- Spacer between the two hub plates of a folding propeller. It keeps them 6.8 mm apart when their screws are tightened.
- Datum: the rotor's axis, with the blades' line as x. One spacer sits on each of four M3 screws, at x ±7.07, y ±7.07 mm.
- The blades pivot at x ±20 mm in the same gap. A blade's root is a 22 mm disc round its pivot, and its shank is 15 mm wide. Each must fold at least 96 degrees either way.
- Each screw may clamp with 1.5 kN.
- 3,200 a year.

The outside diameter is the only real choice, and the blade limits it. A spacer's centre is 14.7 mm from the nearest pivot and the root takes 11 mm of that, so a bush of 7.5 mm would rub.

I make it 5 mm. The root then clears it by 1.2 mm, and the shank meets it only at 108 degrees, beyond the 96 that folding needs.

With a 3.1 mm bore the ring has 12 mm² of section, so 1.5 kN gives 124 MPa. 7075-T6 bears that about four times over and is lighter than steel on a spinning part. The bush is turned from bar, with both ends square, because a difference in length among the four would tilt the upper plate.

The part in CadQuery (millimetres):

```python
"""Hub bush. Drawn on the axis of its own screw, not the rotor's; z = 0 at its lower end."""

import cadquery as cq

HUB_BUSH_D = 5
BLADE_ROOT_T = 5.5
BLADE_WASHER, BLADE_PLAY = 0.5, 0.3  # each root lies between two hard washers, and lift presses it on the upper one
HUB_GAP = 2 * BLADE_WASHER + BLADE_PLAY + BLADE_ROOT_T

bore = 3.1
d = HUB_BUSH_D
high = HUB_GAP

result = cq.Workplane("XY").circle(d / 2).circle(bore / 2).extrude(high)
```
